- Closes the lower end of a vacuum bottle and joins its ceramic tube to a copper terminal.
- Heights are from the underside of the cup's floor.
- Terminal: a 17.4 mm stem passes up through the centre; its 26 mm seat bears on the underside.
- Ceramic: its flat end is 25 mm up, 60 mm outside and 50 inside with 0.4 mm chamfers.
- Inside: a stiffening plate 51 mm across lies flat on the floor, with its top at 4 mm. A shield's flange, 54.2 mm across, rests on that plate and must be centred by the cup.
- All joints are made at 820 °C in vacuum. The ceramic shrinks much less than metal on cooling and must not crack.
- One bar outside, vacuum inside; non-magnetic.
- 20,000 a year.

The danger is the ceramic joint. A thick flange would pull on the ceramic as it cools, so the cup meets it with the edge of a thin wall, which can bend. I make that wall 1 mm.

304L is non-magnetic and draws well, and at this volume a drawn cup is natural: blank, draw, pierce, trim, then grind the rim flat. Nickel plating lets the silver filler wet the steel.

The cup is 57 mm across and 25 high. Its rim lands between 55 and 57 mm, well inside the ceramic's flat face, with room outside for a fillet of filler. The 55 mm bore centres the shield's flange with 0.8 mm of play.

The corner radius is 3 mm outside and 2 inside, which suits the punch and leaves exactly 51 mm of flat floor for the plate. The 17.5 mm hole gives the stem a 0.1 mm braze gap on the diameter.

CAD program (build123d, mm):

```python
"""Fixed cup."""

from build123d import *

CUP_D = 57
FIXED_CUP_H = 25
FIXED_CUP_R = 3
CUP_T = 1
STEM_HOLE = 17.5
UP = (Align.CENTER, Align.CENTER, Align.MIN)
diameter = CUP_D
height = FIXED_CUP_H
thickness = CUP_T
corner = FIXED_CUP_R
hole = STEM_HOLE

with BuildPart() as cup:
    Cylinder(diameter / 2, height, align=UP)
    fillet(cup.edges().sort_by(Axis.Z)[0], corner)
    offset(amount=-thickness, openings=cup.faces().sort_by(Axis.Z)[-1])
    Hole(hole / 2)

result = cup.part
```
